On a filming drone this part holds the recording lens and, below it, a tilting pilot camera; the datum is the deck's top at the aircraft's centre, nose toward -y. The lens axis passes (0, -24.6, 14.8) mm and points 10° up; the 13 mm barrel runs 10.3 mm back from the flange to a 15 mm square sensor, and M2 ears 4.6 mm wide sit at (±9.2, 6) and (0, -11.2) about the axis. The pilot camera's cradle turns on two 2 mm screws along x at y = -31, z = -2, from level to 20° up; its ears are 12.8 mm apart inside, end 3 mm behind the pivot and press on 4.2 mm wave washers, 0.5 mm thick under load, and its rear face lies 3.5 mm ahead of the pivot. The deck is 1.5 mm thick, ends at y = -24.5 and takes screws from below at (±13, -18.8) and (±4.5, -21). Landings reach 10 g; 1,000 a year.

Holes from below, from the side and along a tilted axis would need several slides in a mould, so I print it in PA12 powder, which needs neither draft nor supports.

The sensor is wider than the barrel, so the lens can't slide in along its axis. The saddle, 23 mm wide and 10 mm long, therefore has a 13.4 mm bore that is open at the top, and the lens drops in. Two ribs stand 0.3 mm either side of the lower ear and guard it. Two legs and a central foot spread the load over four screws.

In front of the deck's edge a nose reaches down to a 12.4 mm tongue, which leaves 0.2 mm to each ear. Pockets 0.3 mm deep hold the washers in place. The stops are part of the print: a 5 mm wide chin meets the cradle's rear face when level, and a face leaning by 20° meets the ears at full tilt. All screws cut their own thread in 1.6 mm holes.

The part in CadQuery (millimetres):

```python
"""Lens mount. The origin lies on the deck."""

import math
import cadquery as cq

M2_PILOT = 1.6
SEAT_TOP = 18
DAMPER_H = 8
DECK_Z = SEAT_TOP + DAMPER_H
DECK_T = 1.5
DECK_FRONT = -24.5
DECK_TOP = DECK_Z + DECK_T
LENS_AT, LENS_TILT = (0, -24.6, 42.3), 10
LENS_SCREWS = [(-9.2, 6), (9.2, 6), (0, -11.2)]
MOUNT_W, MOUNT_L, MOUNT_TOP, MOUNT_BORE, MOUNT_CHIN = 23, 10, 8.3, 13.4, 13.2
LEG_X, LEG_W, LEG_Y, LEG_L, LEG_KNEE, LEG_TOP, LEG_R = 13, 4, -18.8, 4.6, 34, 41.5, 1.2
RIB, RIB_PITCH = (1.2, 4, 1.8), 6.4  # two ribs flank the lens's lower ear
FOOT_SCREWS = [(-4.5, -21), (4.5, -21)]
PIVOT_Y, PIVOT_Z, TILT_RANGE, CHIN_W = -31, 25.5, 20, 5
WAVE_D, WAVE_T, EAR_PLAY = 4.2, 0.5, 0.2  # wave washers between tongue and ears, pressed from 0.8, keep the pivot's friction
CRADLE_W, CRADLE_FRONT, CRADLE_L, EAR_T, EAR_BACK, EAR_LOW = 16, 8, 4.5, 1.6, 3, 3.3
LEG_SCREWS = [(-LEG_X, LEG_Y), (LEG_X, LEG_Y)]

lens = cq.Plane(
    origin=(LENS_AT[0], LENS_AT[1], LENS_AT[2] - DECK_TOP),
    xDir=(1, 0, 0),
    normal=(0, -math.cos(math.radians(LENS_TILT)), math.sin(math.radians(LENS_TILT))),
)
along_lens = cq.selectors.ParallelDirSelector(lens.zDir)
tongue = CRADLE_W - 2 * (EAR_T + EAR_PLAY)
pivot = (PIVOT_Y, PIVOT_Z - DECK_TOP)
ridge = (pivot[0] + EAR_BACK, pivot[1] - EAR_BACK * math.tan(math.radians(TILT_RANGE / 2)))
brow = (ridge[0] + 6.5 * math.tan(math.radians(TILT_RANGE)), ridge[1] + 6.5)

inner, outer, knee, top = LEG_X - LEG_W / 2, LEG_X + LEG_W / 2, LEG_KNEE - DECK_TOP, LEG_TOP - DECK_TOP
leg = (
    cq.Workplane("XZ", origin=(0, LEG_Y, 0))
    .polyline([(inner, 0), (outer, 0), (outer, knee), (inner - 0.5, top), (inner - 3, top), (inner - 3, knee + 1), (inner, knee - 1.5)])
    .close()
    .extrude(LEG_L / 2, both=True)
    .edges()
    .filter(lambda e: e.Center().x > inner + 1 and e.Center().z > 1)
    .fillet(LEG_R)
)

w = MOUNT_W / 2
mount = (
    cq.Workplane(lens)
    .polyline([(-w, MOUNT_TOP), (-w, -4), (-4, -MOUNT_CHIN), (4, -MOUNT_CHIN), (w, -4), (w, MOUNT_TOP)])
    .close()
    .extrude(-MOUNT_L)
)
mount = mount.edges(along_lens).edges(">Z").fillet(2)
mount = mount.edges(along_lens).edges(">>Z[1]").fillet(6)
mount = mount.faces(">Y").edges().fillet(LEG_R)
mount = mount.union(leg).union(leg.mirror("YZ"))

# foot and nose; its leaning face stops the pilot camera's tilt
back, low = DECK_FRONT - 0.3, pivot[1] - EAR_LOW + 0.5
foot = (
    cq.Workplane("YZ")
    .polyline([(ridge[0], low), (back, low), (back, 0), (LEG_Y, 0), (LEG_Y, 6), (brow[0], 6), brow, ridge])
    .close()
    .extrude(CRADLE_W / 2, both=True)
)
mount = mount.union(foot)

r = EAR_LOW - 0.5
mount = mount.union(
    cq.Workplane("YZ", origin=(0, *pivot))
    .moveTo(0, r)
    .threePointArc((-r, 0), (0, -r))
    .hLine(EAR_BACK + 2)
    .vLine(2 * r)
    .close()
    .extrude(tongue / 2, both=True)
)

# the chin that the cradle rests against when it looks level
front, bottom = CRADLE_L - CRADLE_FRONT, -CRADLE_W / 2
chin = (
    cq.Workplane("YZ", origin=(0, *pivot))
    .polyline([(front, bottom), (front + 1.5, bottom), (1.5, -2), (-1.8, -2), (front, -5.5)])
    .close()
    .extrude(CHIN_W / 2, both=True)
)
mount = mount.union(chin)

bore = (
    cq.Workplane(lens)
    .workplane(offset=1)
    .moveTo(-MOUNT_BORE / 2, 0)
    .threePointArc((0, -MOUNT_BORE / 2), (MOUNT_BORE / 2, 0))
    .vLine(MOUNT_W)
    .hLine(-MOUNT_BORE)
    .close()
    .extrude(-MOUNT_L - 2)
)
mount = mount.cut(bore)

# room for the lens flange
mount = mount.cut(cq.Workplane(lens).rect(MOUNT_W, 2 * MOUNT_CHIN + 1).extrude(3))

rib_y = -MOUNT_CHIN + RIB[1] / 2
ribs = (
    cq.Workplane(lens)
    .pushPoints([(-RIB_PITCH / 2, rib_y), (RIB_PITCH / 2, rib_y)])
    .rect(*RIB[:2])
    .extrude(RIB[2])
    .edges(along_lens)
    .fillet(0.4)
)
mount = mount.union(ribs)

mount = (
    mount
    .cut(cq.Workplane(lens).pushPoints(LENS_SCREWS).circle(M2_PILOT / 2).extrude(-4.6))
    .cut(cq.Workplane("XY").pushPoints(LEG_SCREWS + FOOT_SCREWS).circle(M2_PILOT / 2).extrude(5.4))
    .cut(cq.Workplane("YZ", origin=(0, *pivot)).circle(M2_PILOT / 2).extrude(tongue / 2, both=True))
)
for s in (-1, 1):
    seat = cq.Workplane("YZ", origin=(s * (CRADLE_W / 2 - EAR_T - WAVE_T), *pivot))
    mount = mount.cut(seat.circle(WAVE_D / 2 + 0.15).extrude(s * WAVE_T))

result = mount
```
